Please design the panel that closes the top of a robot fish's dry head. Five a year.

Measure from its front edge along the outer face, and sideways from the centreline.

- The panel is 112 long and 68 wide. The panel in front slopes down by 8.2°. A 12 mm rear wall butts against the inner face at the back end.
- Side covers seal on both long edges. Their studs are M3, at 31 and 100, 4 below the outer face.
- A back fin stands on top. Its tab is 90 long, 4 thick and 6 high, centred at 57, and needs 0.5 of elastic adhesive on each side.
- A charging socket, M8 x 1, sits at 85, 24 to the right. Its 11 mm cap reaches 3.8 below the outer face.
- Inside, a lug's tenon, 26 x 5 with round ends and 1 high, sits at 54, 19.5 to the left.

Fresh water presses on the outside with 0.03 MPa.

The panel must carry pressure, hold threads in its edges and bond to its neighbours without leaking. I use acrylic strip, sawn and faced to 10 mm, then milled.

Taken as a strip over the full 112 mm, 0.03 MPa gives about 3 MPa in bending, so the neighbours set the thickness. The fin slot is 6 deep and leaves 4 mm of floor, which would see about 6.5 MPa if the panel spanned only its 68 mm width. It is 5 wide, which gives the adhesive its 0.5 mm on each side.

The front edge is bevelled by 4.1°, half the angle between the panels, so the joint is a true mitre. The back edge stays square over the rear wall.

The stud threads are blind, 9 deep, so no water can pass along them. An 11.5 mm recess, 4 deep, takes the cap and leaves 6 mm of M8 thread. A 1 mm mortise locates the lug while its cement sets.

The model, in build123d:

```python
"""Roof panel, drawn upside down: x runs aft from its front edge, y to the fish's left, z down from its outer face."""

import math
from build123d import *

STEP = 1  # depth of the steps that locate bonded pieces
PITCH = {1.6: 0.35, 2: 0.4, 3: 0.5, 4: 0.7, 5: 0.8, 8: 1, 14: 1, 18: 1}
RUN_OUT = 2  # pitches of drilled hole under a blind thread
HEAD = [(0, 0), (196, 0), (238, 44), (238, 80), (181, 110), (112, 120), (0, 120)]  # side outline: a panel runs from each corner to the next
FLOOR, CHIN, NOSE, BROW, CROWN, ROOF, REAR = range(7)
HEAD_H = HEAD[ROOF][1]
PANEL_W = 68  # both rims are faced to this after bonding, and drilled for studs and dowels in the same set-up
PANEL_T = 10
STUD_INSET = 4
STUDS = {FLOOR: (12, 62, 133, 187), CHIN: (36,), NOSE: (), BROW: (40,), CROWN: (34,), ROOF: (31, 100), REAR: (35, 74)}  # along each panel
STUD_TAP = 9
CHARGE_AT = (27, -24)
CAP_SEAT_D = 11.5
CAP_SEAT = 4
LUG_T = 8
TENON_L, TENON_W = 26, 5  # under each lug
DORSAL_T = 4
DORSAL_BOND = 0.5  # elastic adhesive on each side of the tab
DORSAL_TAB_X, DORSAL_TAB_L, DORSAL_TAB_H = 55, 90, 6
CHASSIS_Y, CHASSIS_T = 10, 4
ROOF_LUG_X, FLOOR_LUG_X = 58, 144
KEEL_SEAT = 2
KEEL_Z = PANEL_T - KEEL_SEAT
NX = (-1, 0, 0)
PY = (0, 1, 0)
PZ = (0, 0, 1)
NZ = (0, 0, -1)
SIDES = (-1, 1)
UP = (Align.CENTER, Align.CENTER, Align.MIN)


def facing(at, z_dir, x_dir=None):
    """The place of a piece whose z points along z_dir."""
    return Plane(origin=at, x_dir=x_dir, z_dir=z_dir).location


def side(y):
    """The upright plane along the fish at y, whose normal points to -y."""
    return Plane.XZ.offset(-y)


def panel_run(k):
    """Length and slope of the head's panel k."""
    (x0, z0), (x1, z1) = HEAD[k % len(HEAD)], HEAD[(k + 1) % len(HEAD)]
    return math.hypot(x1 - x0, z1 - z0), math.degrees(math.atan2(z1 - z0, x1 - x0))


def panel_ends(k):
    """Where panel k starts and ends on its outer face, each with its bevel. The rear wall butts between floor and roof; the rest are mitred."""
    length, slope = panel_run(k)
    if k == REAR:
        return (PANEL_T, 0), (length - PANEL_T, 0)
    before = 0 if k == FLOOR else (slope - panel_run(k - 1)[1]) % 360 / 2
    after = 0 if k == ROOF else (panel_run(k + 1)[1] - slope) % 360 / 2
    return (0, before), (length, after)


PANELS = [Pos(x, 0, z) * Rot(0, -panel_run(k)[1], 0) for k, (x, z) in enumerate(HEAD)]
DORSAL_S = HEAD[ROOF][0] - DORSAL_TAB_X
CHARGE_HOLE = (HEAD[ROOF][0] - CHARGE_AT[0], CHARGE_AT[1])
CHASSIS_BACK = CHASSIS_Y + CHASSIS_T
LUGS = {ROOF: facing((ROOF_LUG_X, CHASSIS_BACK, HEAD_H - PANEL_T), NZ, NX), FLOOR: Pos(FLOOR_LUG_X, CHASSIS_BACK, KEEL_Z)}


def drilled(places, way, d, depth):
    """Holes from these points along way."""
    for at in places:
        with Locations(facing(at, way)):
            Cylinder(d / 2, depth, align=UP, mode=Mode.SUBTRACT)


def tapped(places, way, size, depth):
    """Blind threads, with the tap drill's run-out under them."""
    drilled(places, way, size, depth)
    drilled(places, way, size - PITCH[size], depth + RUN_OUT * PITCH[size])


def outline(points):
    with BuildSketch() as sketch:
        with BuildLine():
            Polyline(*points, close=True)
        make_face()
    return sketch.sketch


def slot(at, length, width, turn=0):
    """length is that between the centres of its ends."""
    with BuildSketch() as sketch:
        with Locations(at):
            SlotCenterToCenter(length, width, rotation=turn)
    return sketch.sketch


def upright(sketch, y0, y1, mode=Mode.ADD):
    """Extrudes a side view from y0 to y1."""
    extrude(side(y0) * sketch, amount=y1 - y0, dir=PY, mode=mode)


def level(sketch, z0, z1, mode=Mode.ADD):
    """Extrudes a plan view from z0 to z1."""
    extrude(Plane.XY.offset(z0) * sketch, amount=z1 - z0, dir=PZ, mode=mode)


def panel(k, thickness=PANEL_T):
    """A bevelled strip with the cover studs' threads in its edges: x along it, z = 0 its outer face."""
    (start, a), (end, b) = panel_ends(k)
    upright(outline([(start, 0), (end, 0), (end - thickness * math.tan(math.radians(b)), thickness), (start + thickness * math.tan(math.radians(a)), thickness)]), -PANEL_W / 2, PANEL_W / 2)
    for s in SIDES:
        tapped([(x, s * PANEL_W / 2, STUD_INSET) for x in STUDS[k]], (0, -s, 0), 3, STUD_TAP)
    if k in LUGS:
        extrude(lug_seat(k), amount=STEP, dir=NZ, mode=Mode.SUBTRACT)


def tenon(play=0.0):
    return slot((0, LUG_T - TENON_W / 2), TENON_L - TENON_W, TENON_W - play)


def lug_seat(k):
    """The mortise for the lug on panel k."""
    return PANELS[k].inverse() * LUGS[k] * tenon()


def dorsal_slot():
    return slot((DORSAL_S, 0), DORSAL_TAB_L, DORSAL_T + 2 * DORSAL_BOND)


with BuildPart() as part:
    panel(ROOF)
    level(dorsal_slot(), 0, DORSAL_TAB_H, Mode.SUBTRACT)
    drilled([(*CHARGE_HOLE, 0)], PZ, 8, PANEL_T)  # M8 x 1 for the charging socket
    drilled([(*CHARGE_HOLE, 0)], PZ, CAP_SEAT_D, CAP_SEAT)

result = part.part
```
